- Hinge pin between a robot's mop pad and the drawer that carries it. The pad swings a few degrees as it crosses floor strips.
- It passes through two sheet ears, 1.5 and 2 mm thick, with 0.6 mm between them. Both holes are 4.3 mm.
- The joint needs another 0.6 mm of end play, so that the pad hangs freely.
- A DIN 6799 clip, size 3.2 and 0.6 mm thick, secures the inner end.
- Load: at most half of the wheels' 41 N grip, so about 20 N across the pin.
- Damp dust, and now and then a freshly washed cloth.
- Two a robot, 2,000 a year.

With 20 N across a 4 mm shank the shear is 20 / 12.6 = 1.6 MPa, so the holes and the clip set the size, not strength. The shank is 4 mm and turns freely in the 4.3 mm holes.

From head to groove it measures 4.7 mm: 1.5 + 2 for the ears, 0.6 for the gap between them and 0.6 of end play. The groove is 3.2 mm in diameter and 0.65 mm wide, which lets the 0.6 mm clip snap in. Behind it, 1.35 mm of shank keeps the clip from being pushed off, and a small chamfer finds the holes.

The head, 7 mm across and 1.5 mm thick, can't pull through. Stainless 303 withstands damp dust without a coating and turns cleanly, so the pin needs only tumbling after it is parted off.

CAD program (CadQuery, mm):

```python
"""Mop pin. z = 0 under the head; the groove takes a DIN 6799 clip."""

import cadquery as cq

SHEET_T, BRACKET_T = 1.5, 2
MOP_PIN_D = 4
MOP_PLAY = 0.6

MOP_PIN_GRIP, CLIP_GROOVE_D, CLIP_GROOVE_W, MOP_PIN_TAIL, MOP_PIN_HEAD = SHEET_T + BRACKET_T + 2 * MOP_PLAY, 3.2, 0.65, 2, (7, 1.5)

r, groove, end = MOP_PIN_D / 2, -MOP_PIN_GRIP, -MOP_PIN_GRIP - MOP_PIN_TAIL

result = (
    cq.Workplane("XZ")
    .polyline([
        (0, MOP_PIN_HEAD[1]),
        (MOP_PIN_HEAD[0] / 2, MOP_PIN_HEAD[1]),
        (MOP_PIN_HEAD[0] / 2, 0),
        (r, 0),
        (r, groove),
        (CLIP_GROOVE_D / 2, groove),
        (CLIP_GROOVE_D / 2, groove - CLIP_GROOVE_W),
        (r, groove - CLIP_GROOVE_W),
        (r, end + 0.3),
        (r - 0.3, end),
        (0, end),
    ])
    .close()
    .revolve(360, (0, 0), (0, 1))
)
```
